- Fixes one motor to the end of a drone's arm. A second motor sits upside down below it, on a part of its own.
- Datum: the motor's axis, and z = 0 at the arm's mid-height. Everything here stays above z = 0.
- Arm fitting: a bar 42 mm wide, top at z = 12, with an opening 52 by 33 mm through its middle. Each side has M3 threads at x = ±15, z = 6.5, and a 10 mm air hole at x = 0, z = 0.
- Motor: 55 mm across, four M3 threads in its base on a 25 mm circle. Its leads leave downward at x = −18.5 through a 9 mm bush.
- With both motors on, nothing inside the fitting can be reached.
- Load: 33 N up and 1.2 N m about the axis.
- 200 a year; exposed to rain.

Two motors back to back hide each other's screws, so the motor is screwed to this part first, on the bench. The part then straddles the fitting and is held from the sides, where a driver can reach.

That makes it a channel, 56 by 49 mm. A 3 mm web lies on the fitting and carries the motor, whose screw heads hang into the fitting's opening. The cheeks are 3.4 mm thick and 42.15 mm apart, a slip fit on the 42 mm bar, with two M3 holes each. They end at z = 0.5, so the two channels never meet before their webs seat.

The loads are small: 1.2 N m on four side screws some 27 mm from the axis is 11 N each. 6061 is plenty.

The web has a hole for the leads and, at the centre, an 11 mm opening. A notch in each cheek keeps the air hole free. The channel is milled from its open side, faced to height, drilled in a jig and anodised.

The model, in build123d:

```python
"""Motor cradle."""

from math import cos, radians, sin
from build123d import *

def polar(radius, angle):
    return radius * cos(radians(angle)), radius * sin(radians(angle))


def ring(radius, count, start=0):
    return [polar(radius, start + 360 * k / count) for k in range(count)]


def at_z(points, z):
    return [(x, y, z) for x, y in points]


def at_y(points, y):
    return [(x, y, z) for x, z in points]


UP = (0, 0, 1)
BACK = (0, 1, 0)
STANDING = (Align.CENTER, Align.CENTER, Align.MIN)
CLEAR = {2.5: 2.9, 3: 3.4, 4: 4.5, 5: 5.5, 6: 6.6}  # ISO 273 medium
CORE_W, CORE_H, POD_L = 42, 24, 56
CRADLE_W, CRADLE_T, CRADLE_GAP, CRADLE_CORNER, CRADLE_FIT = 49, 3, 0.5, 2, 0.15
CHEEK_SCREWS = [(-15, 6.5), (15, 6.5)]
POD_VENT = 10
MOTOR_SEAT = CORE_H / 2 + CRADLE_T
MOTOR_BOLTS = ring(12.5, 4, 45)  # M3 on a 25 circle
MOTOR_LEAD_X, MOTOR_LEAD_D, MOTOR_RELIEF = -18.5, 9, 11


def facing(points, way):
    return [Location(Plane(p, z_dir=way)) for p in points]


def drill(points, way, d, depth):
    with Locations(*facing(points, way)):
        Cylinder(d / 2, depth, align=STANDING, mode=Mode.SUBTRACT)


with BuildPart() as cradle:
    with BuildSketch(Plane.XY.offset(CRADLE_GAP)):
        RectangleRounded(POD_L, CRADLE_W, CRADLE_CORNER)
    extrude(amount=MOTOR_SEAT - CRADLE_GAP)
    Box(2 * POD_L, CORE_W + CRADLE_FIT, CORE_H, mode=Mode.SUBTRACT)
    drill(at_z(MOTOR_BOLTS, 0), UP, CLEAR[3], MOTOR_SEAT)
    drill([(0, 0, 0)], UP, MOTOR_RELIEF, MOTOR_SEAT)
    drill([(MOTOR_LEAD_X, 0, 0)], UP, MOTOR_LEAD_D, MOTOR_SEAT)
    drill(at_y(CHEEK_SCREWS, -CRADLE_W), BACK, CLEAR[3], 2 * CRADLE_W)
    drill([(0, -CRADLE_W, 0)], BACK, POD_VENT, 2 * CRADLE_W)

result = cradle.part
```
